Welders change torches with gloves on and no tools. One hand-turned screw locks the torch in its clamp. Datum: the clamp's outer surface, a barrel 38 mm across, measured inward along the screw.
- The clamp has an M8 thread, 9 mm long, from the surface to its bore.
- Inside, two plastic half shells surround the torch's neck, 18 mm across. The screw bears on a flat 10 mm wide, at 9.8 mm depth, and must follow it by up to 1 mm as the shells close.
- It must not dig into the plastic or drop out when slackened by a turn or two.
- It must hold against a 25 N hose load on the torch's tail, 91 mm off the torch's axis, with hand force alone.
- Radiant heat and spatter from the arc nearby.
- Supply: 300 a year.

Grip comes first: the head is 33 mm across and 9 mm thick, with a coarse straight knurl, 1.6 mm pitch, round its rim. Gloved fingers that pinch a plain rim with 100 N, at a friction of 0.3, turn it with only 0.3 × 100 × 0.033 = 1 N m. The knurl's grooves are 0.7 mm deep, and their 45° flanks hold sideways (1 + 0.3)/(1 - 0.3) = 1.9 times the force that presses on them. With just a tenth of the pinch on the flanks, a glove reaches (0.9 × 0.3 + 0.1 × 1.9) × 100 × 0.033 = 1.5 N m.

At 1.5 N m an M8 screw presses with roughly 1.5/(0.2 × 0.008) = 940 N. The hose can twist the torch with 25 × 0.091 = 2.3 N m; at a friction of 0.2 the shells hold 2 × 0.2 × 940 × 0.009 = 3.4 N m. With a plain rim's 1 N m they would hold only 3.4/1.5 = 2.3 N m, which leaves nothing to spare.

The stem is 15 mm long. With its tip on the flat, the head stands 5.2 mm off the barrel, so it never bottoms before the shells are shut, and fingers can get behind it. The thread covers the first 12 mm. The last 3 mm are relieved to 6.2 mm, so the thread can be cut without running into the head.

A 1 mm chamfer leaves a flat tip 6 mm across, which sits inside the 10 mm flat and presses without digging in. The screw is turned in one piece from stainless 303, which cuts freely and doesn't rust into the clamp.

The model, in CadQuery:

```python
"""Thumb screw.

The origin is the middle of its tip, and z runs outward to the head. With the tip on the flat, the clamp's outer surface lies at z = 9.8.
"""

import math

import cadquery as cq

THUMB_D, THUMB_T, THUMB_THREAD, THUMB_STEM, THUMB_RELIEF = 33, 9, 8, 15, (6.2, 3)
KNURL_GROOVES, KNURL_SIDE = 65, 1  # a pitch of 1.6 round the rim; each groove is cut by the corner of a square, 0.7 deep

neck = THUMB_STEM - THUMB_RELIEF[1]
thread = cq.Workplane("XY").circle(THUMB_THREAD / 2).extrude(neck).faces("<Z").edges().chamfer(1)
relief = cq.Workplane("XY").workplane(offset=neck).circle(THUMB_RELIEF[0] / 2).extrude(THUMB_RELIEF[1])
head = cq.Workplane("XY").workplane(offset=THUMB_STEM).circle(THUMB_D / 2).extrude(THUMB_T).edges("%CIRCLE").chamfer(1)

knurl = (  # the knurl runs out in the head's chamfers
    cq.Workplane("XY")
    .workplane(offset=THUMB_STEM)
    .polarArray(THUMB_D / 2, 0, 360, KNURL_GROOVES)
    .polygon(4, KNURL_SIDE * math.sqrt(2))
    .extrude(THUMB_T)
)

result = thread.union(relief).union(head.cut(knurl))
```
